The back of a trailer socket is open, and bolts flat against a towbar plate. We need something to close it against spray and dirt, round the cable as well.

Datum is the shell's rear edge, a ring 71 mm outside and 68 mm inside. Three metal feet, 10.2 mm across, stand 1.6 mm behind that edge on a 56 mm circle, at two, six and ten o'clock. They seat on the plate, so the gap stays at 1.6 mm. The plate has a 25 mm hole in the middle, and a cable of 10 to 11 mm comes through it. The cores need about 13 mm between the end of the sheath and the centre terminal, which ends 8 mm inside the shell.

A drain notch 7 mm wide at six o'clock must stay open. The part ships on the socket and mustn't fall off before fitting. Range: minus 40 to 85 °C, 100,000 a year.

EPDM stands the weather and the cold, and this shape compression-moulds in one piece.

The feet fix the gap at 1.6 mm, so a 2 mm thickness gives 20 % squeeze under the shell's edge, whatever the bolt torque. Only the beads are that thick: one under the shell's edge and one round each foot, all 2 mm wide. The membrane between them is 0.9 mm, so it adds nothing to the squeeze.

The foot holes are 9.7 mm. Stretched over 10.2 mm feet, they hold the gasket on in the box.

A funnel runs 6 mm back into the plate's hole and narrows to a 9 mm bore, which grips even the 10 mm cable. With the sheath ending where the grip begins, 5 mm behind the shell's edge, the cores get their 13 mm. The outer edge is cut away over 7 mm at the bottom to leave the drain free.

The model, in OpenSCAD:

```openscad
// Gasket. A membrane with beads under the skirt and round the feet, and a spout for the cable. The drain, lowest on the vehicle, stays open.

$fn = 192;
eps = 0.01;

CHAMFER = 0.2;
BODY_R = 35.5;
BOLT_R = 28;
BOLT_ANGLE = 30;
NOTCH_W = 7;
WALL = 1.5;
BOSS_D = 10.2;
GASKET_R = 35;
GASKET_T = 2;
MEMBRANE_T = 0.9;
BEAD_W = 2;
CABLE_D = 9;  // stretched over a cable of 10 to 11 mm
GASKET_FOOT_D = BOSS_D - 0.5;  // stretched over the feet
SPOUT_D = 18;  // a funnel through the plate's hole ends the sheath 13 behind the terminals
SPOUT_L = 6;
SPOUT_T = 1.2;
SPOUT_GRIP = 3;

floor = MEMBRANE_T - GASKET_T;
rim = GASKET_R - BEAD_W;
r = CABLE_D / 2;
end = -GASKET_T - SPOUT_L;

module at_bolts() {
    for (i = [0:2])
        rotate(BOLT_ANGLE + i * 120)
            translate([BOLT_R, 0, 0])
                children();
}

// A solid of revolution about z, from its outline of [radius, height].
module turned(outline) {
    rotate_extrude()
        polygon(outline);
}

module gasket() {
    turned([
        [r, end],
        [r + SPOUT_T, end],
        [r + SPOUT_T + CHAMFER, end + SPOUT_GRIP],
        [SPOUT_D / 2 + SPOUT_T / 2, -GASKET_T],
        [GASKET_R, -GASKET_T],
        [GASKET_R, 0],
        [rim, 0],
        [rim - CHAMFER, floor],
        [SPOUT_D / 2, floor],
        [r + CHAMFER, end + SPOUT_GRIP]
    ]);
}

// The foot's bead, sunk into the membrane by eps.
module foot() {
    turned([
        [0, floor - eps],
        [GASKET_FOOT_D / 2 + BEAD_W, floor - eps],
        [GASKET_FOOT_D / 2 + BEAD_W, floor],
        [GASKET_FOOT_D / 2 + BEAD_W - CHAMFER, 0],
        [0, 0]
    ]);
}

difference() {
    union() {
        gasket();
        at_bolts() foot();
    }
    at_bolts()
        cylinder(h = 4 * GASKET_T, d = GASKET_FOOT_D, center = true);
    translate([0, -BODY_R, 0])
        cube([NOTCH_W, 2 * WALL, 2 * GASKET_T + 2 * eps], center = true);
}
```
